A small plate closes the setting window in the back of an oil-filled drive housing and holds the oil sight glass. The back is also a mounting face, so nothing may stand above it.

From the centre of the opening: the pocket is 88 x 48 mm with 7 mm corners and 6.5 mm deep, and the window in its floor is 66 x 26 mm. Six M4 holes lie in two rows 36 mm apart, three to a row at 37.5 mm pitch. A gasket, 0.85 mm thick when squeezed, lies on the floor. Screw heads are 2.2 mm high. The sight glass sits in the centre; its rubber sleeve presses into a 20 mm hole, with a rim 24 mm across and 2 mm high on top.

Oil stands to the middle of the glass, without pressure. The plate comes off whenever the drive is set. Yearly need: 400.

The depth of the pocket settles the thickness. Gasket 0.85, plate 3 and screw head 2.2 add up to 6.05 mm, inside the 6.5 mm available; a 4 mm plate would push the heads out by 0.55 mm. With no pressure behind it, 3 mm across six screws is ample.

So it is a flat piece of S235, laser cut, tumbled to take off the edges, and blackened against rust. At 87 x 47 mm with 6.5 mm corners it drops into the pocket with 0.5 mm to spare all round.

The screw holes are 4.5 mm, which allows for the position of the tapped holes. The sight glass's hole is reamed to 20 mm after cutting, because the rubber sleeve has to seal on its wall and a laser-cut edge is too rough for that.

The part in CadQuery (millimetres):

```python
"""Access cover."""

import cadquery as cq

ACCESS = (87, 47, 6.5)
ACCESS_T = 3
ACCESS_SCREWS, ACCESS_HOLE = (37.5, 36, 3, 2), 4.5  # pitches and counts; clearance hole
GLASS_D = 20

length, width, corner_r = ACCESS

cover = (
    cq.Workplane("XY")
    .box(length, width, ACCESS_T, centered=(True, True, False))
    .edges("|Z")
    .fillet(corner_r)
    .faces(">Z")
    .workplane(origin=(0, 0, ACCESS_T))
    .hole(GLASS_D)
    .rarray(*ACCESS_SCREWS)
    .hole(ACCESS_HOLE)
)

result = cover
```
